Close the rear of a servo motor on a robot that is hosed down. The motor's rear face is a 184 mm square with its corners cut back 36 mm, open in the middle over 164 mm. Grooves for the motor's four mounting screws, of 13 mm radius and centred 107.5 mm from the middle at 45° to the sides, notch each cut corner about 10 mm deep. Four M5 holes, tapped 13 mm deep, lie at 93 mm radius, at 30°, 120°, 210° and 300° from the middle of one side. A rubber gasket of the same outline but without the notches, 1.25 mm thick when squeezed, lies between. Nothing inside stands out beyond the rear face. The cover carries no load except knocks in service. 1,200 are needed a year.

Knocks and water call for a stiff rim and a closed shell. At 1,200 a year a sand pattern pays and a die is hard to justify, so it is cast in A356, faced on the gasket side, drilled and painted.

The outline follows the motor's except at the notches, so everywhere else the gasket is held right to its edge. Where it bridges a notch, 12.5 mm of it is still held between notch and opening, more than the 10 mm at the flats. The cover is 30 mm high. A round hollow, 164 mm at the mouth and 25 deep, leaves a 5 mm roof and a rim 10 mm thick at the flats. Outside it has 2° of draft and inside 3°, so that it leaves the sand. The corners beside the hollow give room for the screws. Each hole is 5.5 mm with a 10 mm counterbore 12 deep. That sinks the head and leaves 18 mm under it, so a 30 mm screw reaches nearly 11 mm into the motor.

The model, in FreeCAD:

```python
"""Motor cover."""

import math
import FreeCAD as App
import Part
from FreeCAD import Vector


def polar(radius, angle):
    return radius * math.cos(math.radians(angle)), radius * math.sin(math.radians(angle))


def circle_of(count, radius, start=0):
    return [polar(radius, start + 360 * k / count) for k in range(count)]


# Motor
square = 184
corner = 36
cover = 30
grip = 18
stator = 164

CLEAR = 5.5  # M5
SPOT = 10


def octagon(radius, inset=0, z=0):
    """The wire of the rounded octagon, moved inwards by inset."""
    half, flat = square / 2, square / 2 - corner
    far, near = half - radius, flat - radius * math.tan(math.radians(22.5))
    centres = [(far, -near), (far, near), (near, far), (-near, far), (-far, near), (-far, -near), (-near, -far), (near, -far)]
    arcs = []
    for k, (x, y) in enumerate(centres):
        points = [Vector(x, y, z) + Vector(*polar(radius - inset, 45 * k + turn), 0) for turn in (-45, -22.5, 0)]
        arcs.append(points)
    edges = []
    for arc, following in zip(arcs, arcs[1:] + arcs[:1]):
        edges.append(Part.Arc(*arc).toShape())
        edges.append(Part.LineSegment(arc[-1], following[0]).toShape())
    return Part.Wire(edges)


def cover_screws():
    return circle_of(4, square / 2 + 1, 30)


def rounded_top(solid, z, radius):
    return solid.makeFillet(radius, [e for e in solid.Edges if abs(e.CenterOfMass.z - z) < 0.01])


def cover_body():
    inset = cover * math.tan(math.radians(2))
    body = Part.makeLoft([octagon(10), octagon(10, inset, cover)], True, True)
    body = rounded_top(body, cover, 4)

    depth = cover - 5
    cavity = Part.makeCone(stator / 2, stator / 2 - depth * math.tan(math.radians(3)), depth)
    cavity = rounded_top(cavity, depth, 6)
    return body.cut(cavity)


holes = []
for x, y in cover_screws():
    holes.append(Part.makeCylinder(CLEAR / 2, cover + 2, Vector(x, y, -1)))
    holes.append(Part.makeCylinder(SPOT / 2, cover - grip + 2, Vector(x, y, grip)))

result = cover_body().cut(holes)
Part.show(result)
```
